A toy bug of about 0.3 N walks on wheels with three spokes, and each spoke on its left side wears one of these, so 900,000 are needed a year. The spoke ends in a shoulder 9.7 mm from the axle, with a peg 2.3 thick and 2.9 long whose key, 1.3 wide, reaches 1.7 from the peg's centre toward the body; a sprue stub of up to 0.6 may be left on the peg's end. The tread should run 14.3 from the axle, clearing a neighbour's 4.7 mm hub 17.5 away and another hub's end 2.9 to the side of the spoke's middle. A child pushes it on, and it must not go on backwards. The spokes on the right side have the same peg, its key also toward the body, and wear this foot's mirror image.

A bare spoke would drop the axle by 14.3 × (1 − cos 60°) = 7 mm between steps. A tread 10.2 long cuts that to about 3.5, so less torque is needed. Most of the length, 7.9, trails behind the spoke, so the foot lands near its heel and rolls off its toe. The toe's corner sweeps about 14.6 and passes the hub by 0.5. That is the limit on length.

It is an ABS moulding, 4.6 wide, which leaves 0.6 to the hub at its side. The socket is 2.4, with three ribs that narrow it to 2.2 and crush on the peg. A 1.4 slot opens toward the body for the key, so the foot fits a left spoke only one way round. A well beyond the peg takes the stub, and the foot still seats on the shoulder, with 1.1 of sole left underneath.

The key can't tell the sides apart: it also lets this foot onto a right spoke, where its toe points the wrong way. So a raised L, 3 high and 0.3 proud, marks the toe's side that faces the hub, where the child sees it next to the socket. The right foot's designer is asked for an R of the same size in the same place. The child must go by the letter: one who misreads it can still put the foot on backwards, as both sides have the same peg.

The part in CadQuery (millimetres):

```python
"""Left foot, from the spoke's shoulder, 9.7 from the axle: X out along the spoke, the toe toward -Y, the body toward -Z."""

import cadquery as cq

DRAFT = 1
LEAD_IN = 0.3
SLIP, PRESS = 0.1, 0.1  # a socket is SLIP larger than its pin, and PRESS smaller over its ribs, which a thumb's push crushes
CRUSH_W, CRUSH_L = 0.25, 2.4
END_PLAY = 0.15
SPOKE_R = 9.7
PEG_D = 2.3
PEG_L = 2.9
KEY_W = 1.3
GATE_ROOM = 0.6  # beyond the peg's end, for the stub that is left where the leg is cut from its sprue
FOOT_L, FOOT_W, HEEL, FOOT_EDGE = 10.2, 4.6, 4.6, 0.5
SOLE_R, TOE_ROOT, TOE_UNDER, TOE_OVER = 14.3, 2.1, 1.0, 2.6
MARK_H, MARK_W, MARK_LINE, MARK_PROUD = 3, 2, 0.6, 0.3  # a raised L, since the key also fits a right spoke


def crush_ribs(size, start, end, turn=0):
    """Three ribs along X that grip a round pin of this size."""
    plane = cq.Workplane("YZ", origin=(start, 0, 0))
    pin = plane.circle((size - PRESS) / 2).extrude(end - start)
    return plane.polarArray(size / 2, turn, 360, 3).rect(2 * LEAD_IN, CRUSH_W).extrude(end - start).cut(pin)


def instep():
    """The side of the foot that faces the hub, from behind the heel to beyond the toe."""
    toe = HEEL / 2 - FOOT_L
    points = [(0, HEEL), (0, -HEEL / 2), (TOE_ROOT, -HEEL / 2 - 0.2), (TOE_UNDER, toe + FOOT_EDGE), (TOE_UNDER + 0.6, toe - 0.2)]
    return cq.Wire.makePolygon([cq.Vector(x, y, 0) for x, y in points]).fillet(1.5 * FOOT_EDGE)


def keyhole(side):
    """The socket for a spoke's peg; the slot for its key faces the body, and a well in its floor takes the stub of the leg's gate."""
    depth = PEG_L + END_PLAY
    return (
        cq.Workplane("YZ")
        .circle((PEG_D + SLIP) / 2)
        .extrude(depth)
        .union(cq.Workplane("YZ").moveTo(0, -side * FOOT_W / 3).rect(KEY_W + SLIP, 2 * FOOT_W / 3).extrude(depth))
        .cut(crush_ribs(PEG_D, depth - CRUSH_L, depth, 90 * side))
        .union(cq.Workplane(obj=cq.Solid.makeCone(PEG_D / 2 + LEAD_IN, PEG_D / 2 - LEAD_IN, 2 * LEAD_IN,
                                                  cq.Vector(0, 0, 0), cq.Vector(1, 0, 0))))
        .union(cq.Workplane("YZ").circle((PEG_D - PRESS) / 2).extrude(PEG_L + GATE_ROOM))
    )


side = 1

sole, inner = SOLE_R - SPOKE_R, instep()
heel, toe = sorted((inner.startPoint(), inner.endPoint()), key=lambda point: -point.y)
toe_side = sorted(inner.Edges(), key=lambda edge: edge.Length())[-2]  # the toe's flat that faces the hub
low, high = sorted((toe_side.startPoint(), toe_side.endPoint()), key=lambda point: point.y)

tread_toe, tread_heel = cq.Vector(TOE_OVER, toe.y, 0), cq.Vector(sole - 0.6, heel.y, 0)
profile = cq.Wire.assembleEdges([
    *inner.Edges(),
    cq.Edge.makeLine(toe, tread_toe),
    cq.Edge.makeThreePointArc(tread_toe, cq.Vector(sole, -1, 0), tread_heel),
    cq.Edge.makeLine(tread_heel, heel),
])

shoe = (
    cq.Workplane("YZ", origin=(0, HEEL / 2 - FOOT_L / 2, 0))
    .placeSketch(cq.Sketch().rect(FOOT_L, FOOT_W).vertices().fillet(0.8))
    .extrude(sole + 1, taper=DRAFT)
    .intersect(cq.Workplane("XY").add(profile).toPending().extrude(FOOT_W, both=True))
    .faces(">X")
    .edges()
    .fillet(FOOT_EDGE)
)

# the L, as read from the hub
mark_plane = cq.Plane(
    origin=toe_side.Center() - cq.Vector(MARK_PROUD, 0, 0),
    xDir=cq.Vector(0, 0, 1),
    normal=cq.Vector(0, 0, 1).cross(high - low),
)
letter = (
    cq.Workplane(mark_plane)
    .polyline([
        (-MARK_W / 2, -MARK_H / 2),
        (MARK_W / 2, -MARK_H / 2),
        (MARK_W / 2, -MARK_H / 2 + MARK_LINE),
        (-MARK_W / 2 + MARK_LINE, -MARK_H / 2 + MARK_LINE),
        (-MARK_W / 2 + MARK_LINE, MARK_H / 2),
        (-MARK_W / 2, MARK_H / 2),
    ])
    .close()
    .val()
)
mark = cq.Solid.extrudeLinear(cq.Face.makeFromWires(letter), cq.Vector(2 * MARK_PROUD, 0, 0))  # along the spoke, as the mould opens

result = shoe.union(cq.Workplane(obj=mark)).cut(keyhole(side))
```
